The navigation computer of an indoor serving robot turns 12 W into heat, day-long, inside a plastic skirt with a few small vents, where nothing moves the air and where a fan would gather kitchen grease. It stands on a level aluminium deck, 6 mm thick, that can be tapped, in a space 190 mm wide, 140 mm deep and 100 mm high; its leads come from behind and from the right-hand side, and screws can be reached only from above. What is wanted is its case, for 200 machines a year.

With no fan, the case itself must shed the 12 W, so it is aluminium, black anodised, and bought complete with its electronics. The body is 134 x 126 x 40 mm. The program draws only its outside, as a solid block; the room for the electronics is the maker's, and the case must be ordered with its sockets behind and on the right, where the leads come from.

Eight grooves run from front to back across the top, each 10 mm deep and 8.9 mm wide. They add 8 x 2 x 10 x 126 = 20,160 mm² of surface. Fifteen grooves 5 mm wide would add 37,800 mm², but air that moves by itself wants grooves about 8 to 10 mm wide, and in 5 mm it nearly stands still. The plain top and sides would then have to do the work. Their 36,600 mm² shed about 10 W/(m² K) to air and by radiation together, so 12 W would warm the case by 12 / (0.0366 x 10) = 33 K above the air in the skirt. The walls of the wider grooves mostly face each other, so they shed heat to the air alone, about 4 W/(m² K). With them the case warms by 12 / (0.0366 x 10 + 0.0202 x 4) = 27 K, less what the deck takes. The computer that is bought must have grooves of this width and be rated for that.

Grooves and foot keep one section over the whole depth, which suits an extruded profile. The foot is a flange 2 mm thick and 156 mm wide. Its four 4.5 mm holes, on 146 x 90 mm, lie outside the body, where a key reaches M4 screws from above. The flat underside also passes heat into the deck.

The part in OpenSCAD (millimetres):

```openscad
// Computer: its outside only, drawn solid and without sockets.

$fn = 96;
eps = 0.01;

SIDES = [1, -1];  // left, right
CLEAR_4 = 4.5;  // clearance hole for M4
COMPUTER = [134, 126, 40];
COMPUTER_HOLES = [146, 90];
FLANGE_T = 2;
FLANGE_EDGE = 5;
CORNER_R = 3;

fins = 8;  // grooves; at 8.9 wide, air moves through them by itself

width = COMPUTER[0];
depth = COMPUTER[1];
height = COMPUTER[2];

// The corners of a hole pattern.
module grid(size) {
    for (a = SIDES, b = SIDES)
        translate([a * size[0] / 2, b * size[1] / 2, 0])
            children();
}

module body() {
    linear_extrude(height)
        offset(r = CORNER_R) offset(delta = -CORNER_R)
            square([width, depth], center = true);
}

module flange() {
    linear_extrude(FLANGE_T)
        square([COMPUTER_HOLES[0] + 2 * FLANGE_EDGE, depth], center = true);
}

module grooves() {
    pitch = width / (fins + 1);
    groove = 0.6 * pitch;
    for (i = [0 : 1 : fins - 1])
        translate([(i - (fins - 1) / 2) * pitch - groove / 2, -depth / 2 - eps, height * 3 / 4])
            cube([groove, depth + 2 * eps, height / 4 + eps]);
}

difference() {
    union() {
        body();
        flange();
    }
    grid(COMPUTER_HOLES)
        translate([0, 0, -eps])
            cylinder(d = CLEAR_4, h = FLANGE_T + 2 * eps);
    grooves();
}
```
